This frame is the still half of a miniature tilting joint, and holds its coil. Ten a year. Datum: the centre of the mounting face; z away from it, y along the pivot axis, which lies at z 10.

- Mount: a flat plate. Two straps, 2.5 mm wide, at x ±5.2, run along y round this part's edges and up through slots whose inner faces lie at y ±8.3. Dowels of 1 mm at y ±4, one fixed here, one received, each 2.1 mm deep at most.
- A magnet, 2.5 (x) x 5 x 1.5 mm, flush in the mounting face.
- Coil: 6 (x) x 6.9 x 3.2 mm, corner radius 1.1, centred at z 5.1. An iron bar 1 mm thick stands 0.75 mm out of both ends.
- A swinging frame, 10 mm square and 2.5 thick, on two 0.87 mm pins whose outer ends lie at y ±7.5. Stop it at 16° either way.

The coil may reach 80 °C.

At 80 °C PLA would soften, and ten a year don't pay for a mould, so I print it in ABS, plate down, and drill the pin and dowel holes in a jig.

A 15 mm square plate carries a 4.5 mm web, which rises into two legs 10.6 mm apart. That leaves 0.3 mm each side of the swinging frame. The legs are 2.2 mm thick and end 1.5 mm past the axis.

The coil lies on a seat floor at z 3.5, which sets its height without a gauge. A small lip behind the web locates its end and stays 0.4 mm below the iron bar.

Ledges inside the legs, at z 8.2, catch the swinging frame at 16°. They grow from 45° corbels, so they print without support.

This frame doesn't move, so its plate can be 1.9 mm thick, with a 0.4 mm round where the straps bend over it. Two pockets, 1.2 mm deep, lighten it from the hidden face.

The model, in build123d:

```python
"""Fixed frame. Its mounting face lies on z = 0. The web and legs are drawn solid, and print with sparse infill."""

import math
from build123d import *

PLATE = 15
PLATE_T, PLATE_EDGE = 1.1, 0.2  # defaults for the thickness and the round of the inner edge; this part takes the next two instead
FIXED_PLATE_T, FIXED_PLATE_EDGE = 1.9, 0.4
FIXED_POCKET = 1.2  # depth of two pockets that lighten the thick plate from its hidden face
PLATE_CORNER = 0.5
SEAM = 0.2  # chamfer round the outer face
PIVOT = 10  # from the plate's outer face to the pivot axis
WEB_T = 4.5
WEB_CORNER = 0.3
FORK_W = 10.6  # clear between the legs
LEG_PAST = 1.5  # a leg's end beyond the pivot axis
SHOULDER = 0.8  # from the coil's middle to the root of the legs
WALL = 0.9
LEAD_IN = 0.3  # chamfer at the mouths of the fork, the coil's seat and the magnet's pocket
PUSH_FIT = 0.2  # over both sides of a glued part in a printed seat
RING_T = 2.5
CUBE = 5
STOP_ANGLE = 16
STOP_W, STOP_REACH, STOP_T = 3.4, 0.8, 0.6
STOP_Z = PIVOT - RING_T / 2 / math.cos(math.radians(STOP_ANGLE)) - STOP_W / 2 * math.tan(math.radians(STOP_ANGLE))
PIN_SEAT = 0.9
PIN_MOUTH = 1.2
BASE_END_MAGNET = (2.5, 5, 1.5)  # in the fixed frame
MAGNET_BED = 0.1  # of glue on the pocket's floor
BASE_DOWEL_Y, DOWEL_Y = 4, 3  # each side of the magnet; the second is for another frame and doesn't shape this one
DOWEL_HOLE, DOWEL_DEPTH, DOWEL_MOUTH = 1.05, 2.1, 1.5
COIL_W, COIL_H, COIL_L = 6.9, 3.2, 6
COIL_BUILD = 1.05  # depth of the winding
COIL_BEND = 0.05  # of the innermost turn
UPPER_GAP = 0.8  # from the coil to the 5 mm cube magnet in the swinging frame; a narrow gap gives more torque
LOWER_GAP = 1.4  # for another frame; it doesn't shape this one
UPPER_COIL_Z, LOWER_COIL_Z = (PIVOT - CUBE / 2 - gap - COIL_H / 2 for gap in (UPPER_GAP, LOWER_GAP))  # from the plate's outer face
SEAT_W = COIL_W + PUSH_FIT
LIP_W, LIP_H = 2, 0.7  # behind the web, the coil's far end stops on a lip
BASE_DOWEL_HOLES, DOWEL_HOLES = ([(0, -y), (0, y)] for y in (BASE_DOWEL_Y, DOWEL_Y))


def outer_frame(coil_z, magnet, dowels, plate_t=PLATE_T, plate_edge=PLATE_EDGE):
    """A plate on z = 0 with a web across it that rises into two legs; the pivot axis runs along y."""
    floor, shoulder = coil_z - COIL_H / 2, coil_z + SHOULDER
    pocket_w, pocket_l, pocket_depth = magnet[0] + PUSH_FIT, magnet[1] + PUSH_FIT, magnet[2] + MAGNET_BED
    with BuildPart() as frame:
        with BuildSketch():
            RectangleRounded(PLATE, PLATE, PLATE_CORNER)
        extrude(amount=plate_t)
        fillet(frame.edges().group_by(Axis.Z)[-1], plate_edge)
        chamfer(frame.edges().group_by(Axis.Z)[0], SEAM)
        with BuildSketch(Plane.XY.offset(plate_t / 2)):
            RectangleRounded(WEB_T, PLATE, WEB_CORNER)
        extrude(amount=PIVOT + LEG_PAST - plate_t / 2)
        with BuildSketch(Plane.YZ) as fork:  # the fork, and under it the coil's seat
            with Locations((0, shoulder)):
                Rectangle(FORK_W, PIVOT, align=(Align.CENTER, Align.MIN))
            with Locations((0, floor)):
                Rectangle(SEAT_W, PIVOT, align=(Align.CENTER, Align.MIN))
            fillet(fork.vertices().group_by(Axis.Y)[0], COIL_BUILD + COIL_BEND)
        extrude(amount=PLATE, both=True, mode=Mode.SUBTRACT)
        across = frame.edges().filter_by(Axis.X)
        leg_tips = across.group_by(Axis.Z)[-1].sort_by_distance((0, 0, PIVOT))[:2]
        seat_mouth = across.filter_by_position(Axis.Z, shoulder - 0.01, shoulder + 0.01).sort_by_distance((0, 0, shoulder))[:2]
        chamfer(leg_tips + seat_mouth, LEAD_IN)
        with BuildSketch(Plane.YZ):  # the stops, on 45 degree corbels
            leg, tip = FORK_W / 2, FORK_W / 2 - STOP_REACH
            Polygon((leg, STOP_Z), (tip, STOP_Z), (tip, STOP_Z - STOP_T), (leg, STOP_Z - STOP_T - STOP_REACH), align=None)
            mirror(about=Plane.YZ)
        extrude(amount=STOP_W / 2, both=True)
        with BuildSketch(Plane.XZ):  # the lip for the coil's end, on its pedestal
            with Locations((-COIL_L / 2 - WALL, plate_t)):
                Rectangle(COIL_L / 2 + WALL - WEB_T / 2, floor - plate_t, align=Align.MIN)
                Rectangle(WALL, floor + LIP_H - plate_t, align=Align.MIN)
        extrude(amount=LIP_W / 2, both=True)
        with BuildSketch():  # the end magnet's pocket
            Rectangle(pocket_w, pocket_l)
        extrude(amount=pocket_depth, mode=Mode.SUBTRACT)
        chamfer(frame.faces().sort_by(Axis.Z)[0].inner_wires()[0].edges(), LEAD_IN)
        for x, y in dowels:
            with Locations(Plane((x, y, 0), z_dir=(0, 0, -1))):
                CounterSinkHole(DOWEL_HOLE / 2, DOWEL_MOUTH / 2, depth=DOWEL_DEPTH, counter_sink_angle=90)
        with Locations(*[Plane((0, side * PLATE / 2, PIVOT), z_dir=(0, side, 0)) for side in (-1, 1)]):
            CounterSinkHole(PIN_SEAT / 2, PIN_MOUTH / 2, depth=PLATE / 2, counter_sink_angle=90)
    return frame.part


with BuildPart() as frame:
    add(outer_frame(UPPER_COIL_Z, BASE_END_MAGNET, BASE_DOWEL_HOLES, FIXED_PLATE_T, FIXED_PLATE_EDGE))
    with BuildSketch():
        with PolarLocations(WEB_T / 2 + WALL / 2, 2):
            RectangleRounded((PLATE - WEB_T) / 2 - 2 * WALL, PLATE - 3 * WALL, PLATE_CORNER, align=(Align.MIN, Align.CENTER))
    extrude(amount=FIXED_POCKET, mode=Mode.SUBTRACT)

result = frame.part
```
